- Carries the throttle servo and the receiver inside a model aeroplane's fuselage. 50 a year.
- Datum: front face of the rear bulkhead, on the centre line. The front bulkhead is 169 mm ahead.
- The fuselage sides' inner faces are 88.0 mm apart at the rear, 88.8 at most and 83.0 at the front. Each has two slots, 12.2 mm long, 3.2 high and 0.8 deep, centred 42.25 and 126.75 mm ahead.
- Throttle servo: upright, case 22.8 x 12.2 mm, centred 39.3 mm ahead. Its two 2 mm tapping screws are on the centre line, 27.8 mm apart. The lead leaves the rear end of the case below the ears. A 6 mm backing frame, open on the right, is glued underneath.
- Receiver: 24 x 46 mm on foam, centred 127 mm ahead, held by a 12 mm strap.
- Servo leads come up from below, between the two.
- At stall the servo pulls 9 N on its cable. The engine shakes everything.

The slots in the sides set the thickness, so this is 3 mm plywood, cut on the laser with four 12 mm tabs that locate it without a jig. With the backing frame the servo screws find 9 mm of wood.

The servo is the awkward item. Its rear screw stands on the centre line, just where a notch for the lead would go. I therefore open the 23.3 mm long servo cut-out to the right, into a side window. The servo drops through the window and slides across, its lead already below the shelf. Both 1.6 mm pilot holes keep whole wood round them.

A 68 x 34 mm window between servo and receiver lets the leads up. Four more windows beside the two units save weight and leave 8 mm crossbars. Two slots, 3 x 14 mm, take the strap round the front half of the receiver, clear of its plugs.

CAD program (build123d, mm):

```python
"""Radio shelf. x runs to the right and y forward; the brief's datum lies at y = 351, and z = 0 is the middle of the thickness."""

from functools import cache
from build123d import *

GLUE = 0.05  # glue line
TAIL_Y = -95
NOSE_Y = 843
PLAN, PLAN_RADII = ((38, TAIL_Y), (38, 31), (47.4, 410), (31.5, NOSE_Y)), (400, 2500)  # half width at y
SHOULDER = ((-7, 94), (328, 126), (700, 112), (NOSE_Y, 86))  # top of the sides, at each seam of the deck
DECK_TAIL, HATCH_REAR, HATCH_FRONT = (y for y, z in SHOULDER[:3])
BELLY = ((347, -16), (NOSE_Y, 26))  # underside
SIDE_T = 1
DOUBLER_T = 0.8
WALL = SIDE_T + GLUE + DOUBLER_T  # each side is laminated with plywood from end to end
TAB = 12
FIREWALL_Y = 20
FIREWALL_T = 6
TANK_FORMER, WING_FORMER, RADIO_FORMER, GEAR_FORMER, NOSE_FORMER = (240, 3), (BELLY[0][0], 4), (520, 3), (HATCH_FRONT, 3), (NOSE_Y - 3, 3)  # rear face, thickness
PILOT = 1.6
TRAY_Z, TRAY_T, TRAY_END = 44, 3, 672  # top of the servo tray and radio shelf
THROTTLE_SERVO_Y = 385
RECEIVER = (24, 46, 13)
RECEIVER_Y = 478
BATTERY_SHELF_Z = 54
TANK_SHELF_Z = 81
SHELF_T = 2
BAND_W = 12
BAND_T = 1
MICRO = dict(length=22.8, width=12.2, ears=32.3, ear_width=12.2, ear=2.5, holes=(27.8, 0), hole=2, up=6.8, down=15.9, axis=6.1, boss=(11.6, 4), gear=5.6, spline=(4.8, 3), teeth=21, screw=2, arm=1.5)


def on_slope(frame, y):
    """How far along a sloping frame the station y lies."""
    return (y - frame.position.Y) / Plane(frame).y_dir.Y


def cut_of(solid, frame):
    """The section of a solid in a plane, laid flat."""
    plane = Plane(frame) if isinstance(frame, Location) else frame
    face = plane.to_local_coords((solid & Face.make_rect(4000, 4000, plane)).faces()[0])
    return face if face.normal_at().Z > 0 else -face


def patch(x0, y0, x1, y1, radius=0):
    """A rectangle from corner to corner."""
    with BuildSketch() as sketch:
        with Locations(((x0 + x1) / 2, (y0 + y1) / 2)):
            Rectangle(abs(x1 - x0), abs(y1 - y0))
        if radius:
            fillet(sketch.vertices(), radius)
    return sketch.sketch


def figure(*corners):
    """A polygon through corners (x, y) or (x, y, radius)."""
    area = sum(a[0] * b[1] - b[0] * a[1] for a, b in zip(corners, corners[1:] + corners[:1]))
    with BuildSketch() as sketch:
        Polygon(*[c[:2] for c in (corners if area > 0 else corners[::-1])], align=None)
        for x, y, *radius in corners:
            if radius:
                fillet(sketch.vertices().sort_by_distance((x, y, 0))[0], radius[0])
    return sketch.sketch


def side_radii(inset=0):
    """Of the side's two bends, the first hollow and the second round."""
    return [radius + turn * inset for radius, turn in zip(PLAN_RADII, (1, -1))]


@cache
def plan_prism(inset=0):
    """The fuselage in plan, inset from the outside, as a tall block."""
    right = [(PLAN[0][0] - inset, TAIL_Y), *((x - inset, y, radius) for (x, y), radius in zip(PLAN[1:3], side_radii(inset))), (PLAN[3][0] - inset, NOSE_Y)]
    with BuildPart() as part:
        extrude(figure(*right, *((-x, *rest) for x, *rest in right[::-1])), amount=200, both=True)
    return part.part


SHELVES = {  # rear, front, underside and thickness
    "tank": (FIREWALL_Y + FIREWALL_T, TANK_FORMER[0], TANK_SHELF_Z, SHELF_T),
    "radio": (sum(WING_FORMER), RADIO_FORMER[0], TRAY_Z - TRAY_T, TRAY_T),
    "servo": (sum(RADIO_FORMER), TRAY_END, TRAY_Z - TRAY_T, TRAY_T),
    "battery": (sum(GEAR_FORMER), NOSE_FORMER[0], BATTERY_SHELF_Z, SHELF_T),
}


def tabs(start, end):
    """Where the tabs lie on an edge: two on a long one, and one on a short one."""
    shares = (0.25, 0.75) if end - start > 5 * TAB else (0.5,)
    return [(middle - TAB / 2, middle + TAB / 2) for middle in (start + (end - start) * share for share in shares)]


def plan_cut(frame, rear, front, inset=WALL + GLUE):
    """The fuselage's plan in a level or sloping frame, from station rear to station front."""
    with BuildSketch() as sketch:
        add(cut_of(plan_prism(inset), frame))
        add(patch(-60, on_slope(frame, rear), 60, on_slope(frame, front)), mode=Mode.INTERSECT)
    return sketch.sketch


def level_cut(rear, front, inset=WALL + GLUE):
    return plan_cut(Location(), rear + GLUE, front - GLUE, inset)


def shelf_blank(name):
    rear, front = SHELVES[name][:2]
    with BuildSketch() as sketch:
        add(level_cut(rear, front))
        add([plan_cut(Location(), start, end, SIDE_T + GLUE) for start, end in tabs(rear, front)])
    return sketch.sketch


def band_slots(width, y):
    """Two slots for a strap round something of that width."""
    return [patch(side * (width / 2 - 0.5), y - BAND_W / 2 - 1, side * (width / 2 + BAND_T + 1.5), y + BAND_W / 2 + 1) for side in (1, -1)]


def servo_window(servo, y):
    """The cut-out for an upright servo with its output at y and its lead aft."""
    middle = y - servo_middle(servo)
    with BuildSketch() as sketch:
        with Locations((0, middle)):
            Rectangle(servo["width"] + 0.5, servo["length"] + 0.5)
        if servo["holes"][1]:
            add(patch(-2.5, middle, 2.5, y - servo["axis"] - 4))  # for the lead
        else:  # its screw stands where a notch would be, so it slides in from the side with its lead below
            add(patch(0, middle - servo["length"] / 2 - 0.25, 25, middle + servo["length"] / 2 + 0.25))
    return sketch.sketch


def upright_holes(servo, y):
    return [(x, y - servo_middle(servo) + along_it) for along_it in (-servo["holes"][0] / 2, servo["holes"][0] / 2) for x in sorted({-servo["holes"][1] / 2, servo["holes"][1] / 2})]


def servo_middle(servo):
    """From the output to the middle of the case, positive toward the end where the lead leaves, which here is aft."""
    return servo["axis"] - servo["length"] / 2


with BuildPart() as part:
    with BuildSketch():
        add(shelf_blank("radio"))
        add(servo_window(MICRO, THROTTLE_SERVO_Y), mode=Mode.SUBTRACT)
        with Locations(*upright_holes(MICRO, THROTTLE_SERVO_Y)):
            Circle(PILOT / 2, mode=Mode.SUBTRACT)
        add(band_slots(RECEIVER[0], RECEIVER_Y + RECEIVER[1] / 4), mode=Mode.SUBTRACT)
        add(patch(-34, THROTTLE_SERVO_Y + 30, 34, RECEIVER_Y - RECEIVER[1] / 2 - 6, 8), mode=Mode.SUBTRACT)  # the leads come up here
        for rear, front in ((sum(WING_FORMER) + 10, THROTTLE_SERVO_Y + 22), (RECEIVER_Y - RECEIVER[1] / 2 + 2, RADIO_FORMER[0] - 10)):
            add([patch(side * 19, rear, side * 35, front, 6) for side in (1, -1)], mode=Mode.SUBTRACT)
    extrude(amount=TRAY_T / 2, both=True)

result = part.part
```
